A travelling bridge rolls on two rails. On each rail two wheel boxes must be joined into one rigid carriage, and this part is the link between them.

Datum: the carriage's middle, at the top of the rail.
- Wheel axles lie 900 mm either way.
- Each wheel box has two side plates, 12 mm thick, with inner faces 150 mm apart. They reach in to 480 mm from the middle, where their end edges stand from 60 to 220 mm above the rail.
- Gearboxes occupy the space beyond 592 mm.
- Each girder brings up to 18 kN down at 845 mm.
- The wheels must stay in line.
- Grit and dust all round. 24 a year.

The side plates leave a 150 mm slot, so a rectangular hollow section of that width fits straight between them. Rolled section may be 1.5 mm over or under, so the plates are clamped to its sides for welding, not slid over them, and a jig through the axle holes keeps the wheels in line. It is hot-finished S355, 150 × 200 × 12 mm, sawn to 1,120 mm with no further machining.

At that length each end laps 80 mm into the side plates and stops 32 mm short of the gearbox space. The tube stands from 40 to 240 mm above the rail. Its corners have an 18 mm radius, so its flat sides run from 58 to 222 mm and take the whole 160 mm end edge of each plate for welding. Cold-formed section won't do: with this wall its corners are about 36 mm, and 16 mm at either end of that edge would stand off the tube.

Strength is not the limit. The girders sit only 55 mm inside the axles, so the tube sees 18 kN × 55 mm = 1 kN·m, about 2 MPa. The section is there for stiffness and alignment.

The part in CadQuery (millimetres):

```python
"""Carriage tube, drawn on end: Z runs along the carriage and Y is up.

The origin is on the tube's axis at one sawn end, 560 mm from the carriage's middle and 140 mm above the top of the rail.
"""

import cadquery as cq

CARRIAGE_W = 150
CARRIAGE_H = 200
CARRIAGE_L = 1120

w = CARRIAGE_W
h = CARRIAGE_H
wall = 12
length = CARRIAGE_L
corner = 1.5

bore = (
    cq.Workplane("XY")
    .rect(w - 2 * wall, h - 2 * wall)
    .extrude(length)
    .edges("|Z")
    .fillet((corner - 1) * wall)
)

result = (
    cq.Workplane("XY")
    .rect(w, h)
    .extrude(length)
    .edges("|Z")
    .fillet(corner * wall)
    .cut(bore)
)
```
